A swivelling caster carries the nose of a 1.3 kg floor robot, and this is the pin on which it swivels and by which it hangs when the robot is lifted. Heights count upward from the face where carrier and chassis rub: the chassis has a plain bore of 4.15 mm from 0 to 8 mm, and the plastic carrier a blind bore of 3.92 mm reaching 8 mm down. The roller touches the ground 23 mm below that face and 8 mm off the axis, with 4.6 N upward and up to 5 N sideways. The carrier must turn freely without rattling, the joint is never opened again, and 100,000 are made a year.

At this number a headed pin is the obvious form: it is upset from C10C wire in seconds with no waste, where turning would cut away most of the bar to leave the head.

The shank is 4 mm, so it runs in the chassis with 0.15 mm of play and presses into the carrier with 0.08 mm of interference. A knurl rolled over most of the pressed length adds grip; it goes in through the chassis's bore, so it may measure at most 4.1 mm over its crests. Bending is mild: (5 × 23 + 4.6 × 8) / 6.28 = 24 MPa.

Under the head the pin is 16.3 mm long. The two bores add up to 16 mm, so pressing it to the bottom leaves 0.3 mm of end play every time, without a gauge. The 7 mm head, 1.5 mm thick, overlaps the bore by 1.4 mm all round and carries the caster when the robot is picked up. A 0.3 mm lead at the tip starts it straight in the press.

CAD program (build123d, mm):

```python
"""Caster stem, drawn tip up, the other way up from its place in the robot.

z = 0 is the underside of the head, which lies 8.3 mm above the rubbing face once the stem is pressed home.
STEM_BOSS and STEM_END count down from the robot's top, where the rubbing face lies at 47. The knurl is not drawn.
"""

from build123d import *

STEM_D, STEM_HEAD, STEM_BOSS, STEM_END = 4, (7, 1.5), 39, 55
STEM_L = STEM_END - STEM_BOSS + 0.3  # pressed to the floor of its bore, the stem leaves this end play


def poly(points):
    """A face through points; a pair of points in one place is an arc through the first to the second."""
    edges, here = [], points[0]
    for p in points[1:] + points[:1]:
        arc = isinstance(p[0], tuple)
        if p != here:
            edges.append(Edge.make_three_point_arc(here, *p) if arc else Edge.make_line(here, p))
        here = p[1] if arc else p
    face = Face(Wire(edges))
    return face if face.normal_at().Z > 0 else Face(Wire([e.reversed() for e in edges[::-1]]))


def spin(profile, about=(0, 0), mode=Mode.ADD, start=0, arc=360):
    """Revolves a profile of (radius, z) about an upright axis."""
    face = (Plane.XZ * poly(profile)).rotate(Axis.Z, start)
    add(Solid.revolve(face, arc, Axis.Z).translate((*about, 0)), mode=mode)


def headed(d, length, head):
    """Profile of a headed pin: the head lies below z = 0, the tip has a lead-in."""
    r, (head_r, head_h) = d / 2, (head[0] / 2, head[1])
    return [(0, -head_h), (head_r - 0.3, -head_h), (head_r, 0.3 - head_h), (head_r, 0), (r, 0), (r, length - 0.6), (r - 0.3, length), (0, length)]


with BuildPart() as stem:
    spin(headed(STEM_D, STEM_L, STEM_HEAD))

result = stem.part
```
